A servo motor's power receptacle stands on this piece, on top of the housing; 12,000 a year. Origin: the housing's flat, under the receptacle's axis; x rearward.

- Receptacle: 38.1 square base, 29.5 opening, M3 screws on a 29.4 square. Solder cups hang 9.2 below its seat, and their leads need slack.
- Housing: M4 threads at (0, ±10); 2 mm dowels at (-14.7, ±13.8), 2.5 proud.
- To be enclosed: lead bush, 11 across, at (11, 0); earth screw and lug, 5 high, at (-14.5, 0); a 4 mm screw hole at (-21, 0).
- Joint: IP65, with a 1.5 NBR gasket squeezed to 1.15, and metal contact for earth.
- Load: 100 N sideways, 47 above the flat.
- Room: x -45 to 30, y ±25, height 30.

It must be a sealed box that also stands metal to metal. A380 die-casting gives thin walls and earths the receptacle; only foot and holes are machined.

Four posts and two lugs reach 1.15 below the rim and land on the housing. They set the gasket's squeeze and take the cable's pull, so the rubber does neither. A 100 N pull across the motor is the worst: it tips the box about the posts' edge at y 16.4, and the farther M4, 26.4 away, takes up to 100 × 47 / 26.4 = 178 N.

Both M4 screws sit inside the gasket, so they need no seals. They go in through the receptacle's opening, on lugs that its core cuts short.

The seat lies 23.15 above the flat, which leaves room under the cups for the leads. The box is 39.4 wide, about the receptacle's base, but runs forward to x -26.5 to cover the screw hole. Walls are 2.5. The M3 threads are blind, 6 deep.

CAD program (build123d, mm):

```python
"""Pedestal. Its four posts and two lugs come down on the housing's bare metal: that earths it, sets the gasket's squeeze, and bears the cable's pull.
z = 0 is its rim, 1.15 above the housing's flat."""

from math import cos, radians, sin, tan
from build123d import *

STOCK = 0.6                     # left on faces that are machined
CORE_DRAFT = 2.5
M4_HOLE = 4.5
GASKET_GAP = 1.15               # set by machined pads: 23 % of squeeze, 15 % on the thinnest sheet
PEDESTAL_H = 22
PEDESTAL_W = 39.4
PEDESTAL_FRONT = 26.5
PEDESTAL_WALL = 2.5
PEDESTAL_PITCH = 20             # its two screws, inside the gasket
PEDESTAL_LUG = (10.4, 6)        # wide at the roof, high
PEDESTAL_PADS = (37, 32.8)      # the posts and lugs stand proud of the foot within this field
PEDESTAL_DOWEL_PITCH = 27.6
PEDESTAL_DOWEL_SEAT = 3.5       # depth in the housing
DOWEL = (2, 6)                  # ISO 2338
BASE_PITCH = 29.4
BASE_THREAD = (6, 7.2)          # blind: thread, drill
SHELL_HOLE = 29.5


def polar(r, angle):
    return r * cos(radians(angle)), r * sin(radians(angle))


def circle_of(diameter, count, start=0):
    return [polar(diameter / 2, start + 360 * k / count) for k in range(count)]


def square_of(pitch):
    return [(sx * pitch / 2, sy * pitch / 2) for sx, sy in ((1, 1), (-1, 1), (-1, -1), (1, -1))]


BASE_SCREWS = square_of(BASE_PITCH)
PEDESTAL_SCREWS = circle_of(PEDESTAL_PITCH, 2, 90)
PEDESTAL_DOWELS = [(-BASE_PITCH / 2, side * PEDESTAL_DOWEL_PITCH / 2) for side in (1, -1)]


def outline(points, plane=Plane.XY):
    """A face through corners (x, y) or (x, y, radius)."""
    with BuildSketch(plane) as sketch:
        Polygon(*[p[:2] for p in points], align=None)
        for p in points:
            if len(p) > 2:
                fillet(sketch.vertices().sort_by_distance((p[0], p[1], 0))[0], p[2])
    return sketch.sketch


def section(points):
    """Half a section through the axis, from (radius, z), to be revolved."""
    return outline(points, Plane.XZ)


def cone(radius, z_wide, z_narrow, draft=CORE_DRAFT):
    """A drafted boss or core pin."""
    narrow = radius - abs(z_wide - z_narrow) * tan(radians(draft))
    with BuildPart() as part:
        revolve(section([(0, z_wide), (radius, z_wide), (narrow, z_narrow), (0, z_narrow)]), Axis.Z)
    return part.part


def rod(diameter, z0, z1):
    with BuildPart() as part:
        with Locations((0, 0, (z0 + z1) / 2)):
            Cylinder(diameter / 2, abs(z1 - z0))
    return part.part


def tapped(d, pitch, thread, drill):
    """A blind tapped hole from z = 0 upward, with the drill's point."""
    core = (d - pitch) / 2
    with BuildPart() as part:
        revolve(section([(0, 0), (d / 2, 0), (d / 2, thread), (core, thread), (core, drill), (0, drill + core * tan(radians(20)))]), Axis.Z)
    return part.part


def blind_hole(d, depth):
    """A drilled hole from z = 0 upward, with the drill's point."""
    with BuildPart() as part:
        revolve(section([(0, 0), (d / 2, 0), (d / 2, depth), (0, depth + d / 2 * tan(radians(20)))]), Axis.Z)
    return part.part


PEDESTAL_FOOT = -GASKET_GAP - STOCK     # as cast
PADS_X = (PEDESTAL_PADS[1] - PEDESTAL_PADS[0]) / 2      # the middle of the pads' field
DOWEL_ROOM = (DOWEL[0] + 0.1, DOWEL[1] - PEDESTAL_DOWEL_SEAT + 0.7)
PEDESTAL_WINDOW = cone(SHELL_HOLE / 2 + 0.2, PEDESTAL_H, PEDESTAL_LUG[1])


def pedestal_block(inset, top):
    """The pedestal, or with an inset the room inside it. It reaches down to the foot as cast; its front leans back in an arc."""
    half, lean = PEDESTAL_W / 2 - inset, tan(radians(2 if inset else 1))
    front, roof, low = inset - PEDESTAL_FRONT, inset - PEDESTAL_W / 2, PEDESTAL_FOOT
    with BuildPart() as part:
        with BuildSketch(Plane.XZ):
            with BuildLine():
                foot = Line((front, low), (front + 0.3, 5))
                arc = TangentArc(foot @ 1, (roof + 0.4 - inset / 2, top), tangent=foot % 1)
                Polyline(arc @ 1, (half - lean * (top + 1), top), (half, low), foot @ 0)
            make_face()
        extrude(amount=PEDESTAL_W, both=True)
        extrude(outline([(-half, low), (half, low), (half - lean * (top + 2), top + 1), (lean * (top + 2) - half, top + 1)], Plane.YZ), PEDESTAL_W, both=True, mode=Mode.INTERSECT)
        fillet(part.edges().filter_by(lambda e: e.bounding_box().size.Z > 1), 3 - inset / 2)
    return part.part


def pedestal_hollow():
    """A post for each of the receptacle's screws, and two more that the window's core cuts down to lugs."""
    roof = PEDESTAL_H - 3
    with BuildPart() as part:
        add(pedestal_block(PEDESTAL_WALL, roof))
        with BuildSketch(Plane.XY.offset(roof + 1)):
            for x, y in BASE_SCREWS:
                with Locations((x + 2 * (x > 0), y + (2 if y > 0 else -2))):
                    RectangleRounded(7.6 + 4 * (x > 0), 11.6, 3.7)
            with Locations(*[(x, 2 * y) for x, y in PEDESTAL_SCREWS]):
                SlotOverall(PEDESTAL_PITCH + PEDESTAL_LUG[0] - 1, PEDESTAL_LUG[0], rotation=90)
        extrude(amount=PEDESTAL_FOOT - roof - 2, taper=2, mode=Mode.SUBTRACT)
    return part.part


def pedestal_casting():
    with BuildPart() as part:
        add(pedestal_block(0, PEDESTAL_H))
        add(pedestal_hollow(), mode=Mode.SUBTRACT)
        add(PEDESTAL_WINDOW, mode=Mode.SUBTRACT)
    return part.part


with BuildPart() as part:
    add(pedestal_casting())
    split(bisect_by=Plane.XY.offset(-GASKET_GAP))
    with BuildSketch():
        Rectangle(2 * PEDESTAL_W, 2 * PEDESTAL_W)
        with Locations((PADS_X, 0)):
            Rectangle(*PEDESTAL_PADS, mode=Mode.SUBTRACT)
    extrude(amount=-GASKET_GAP, mode=Mode.SUBTRACT)
    with Locations(*PEDESTAL_SCREWS):
        add(rod(M4_HOLE, -GASKET_GAP, PEDESTAL_LUG[1]), mode=Mode.SUBTRACT)
    with Locations(*[(x, y, -GASKET_GAP) for x, y in PEDESTAL_DOWELS]):
        add(blind_hole(*DOWEL_ROOM), mode=Mode.SUBTRACT)
    with Locations(*[Pos(x, y, PEDESTAL_H) * Rot(180, 0, 0) for x, y in BASE_SCREWS]):
        add(tapped(3, 0.5, *BASE_THREAD), mode=Mode.SUBTRACT)

result = part.part
```
